Two traction batteries stand side by side on a vehicle's deck, with their feet already located. One part across both tops has to hold them down.

- Datum: midpoint between the batteries, on their top faces.
- Batteries: 32 kg each, 175 mm wide, centres 155 mm to either side.
- An M8 tie rod stands 265 mm to either side, on the batteries' centre line, and rises 19 mm above their tops. Lock nuts pull down from above.
- Filler caps begin 24 mm ahead of and behind that line and must stay free.
- Load: each battery trying to lift with its own weight, 314 N.
- Side walls of the hood are 348 mm out.
- It is taken off to change batteries.
- 300 a year.

One battery's lift of 314 N acts 110 mm inside its tie rod, so the bar bends with about 35 N m. Flat strip would have to be thick for that. A 30 x 30 x 3 mm steel angle has a modulus of about 650 mm³ for bending straight up, which gives some 53 MPa. Little keeps it from bending sideways too, as a lone angle does, and that raises the stress at the rib's edge to about 70 MPa, still well inside S235.

The flat leg lies on the batteries and the other stands up as a rib. The rods pass 18 mm from the angle's heel, so the leg covers 18 mm on one side of the centre line and 12 mm on the other. Both stay short of the filler caps.

It is sawn to 570 mm, which leaves 20 mm beyond each rod and plenty of room to the hood. Two 9 mm holes are drilled for the M8 rods, and the bar is powder coated on its own. Two nuts release both batteries.

The part in FreeCAD (millimetres):

```python
"""Battery bar. The origin is at the angle's heel, midway along it and 18 mm ahead of the brief's datum; y points to the rear, z up."""

import FreeCAD as App
import Part
from FreeCAD import Vector

CLEAR = {3: 3.4, 4: 4.5, 5: 5.5, 6: 6.6, 8: 9, 10: 11, 12: 13.5}  # clearance holes, ISO 273 medium
TIE_X = 265


def make_battery_bar():
    # angle 30 x 30 x 3
    length = 2 * (TIE_X + 20)
    corners = [(0, 0), (30, 0), (30, 3), (3, 3), (3, 30), (0, 30), (0, 0)]
    outline = Part.makePolygon([Vector(-length / 2, y, z) for y, z in corners])
    bar = Part.Face(outline).extrude(Vector(length, 0, 0))
    holes = [Part.makeCylinder(CLEAR[8] / 2, 5, Vector(x, 18, -1)) for x in (TIE_X, -TIE_X)]
    return bar.cut(holes)


result = make_battery_bar()
Part.show(result)
```
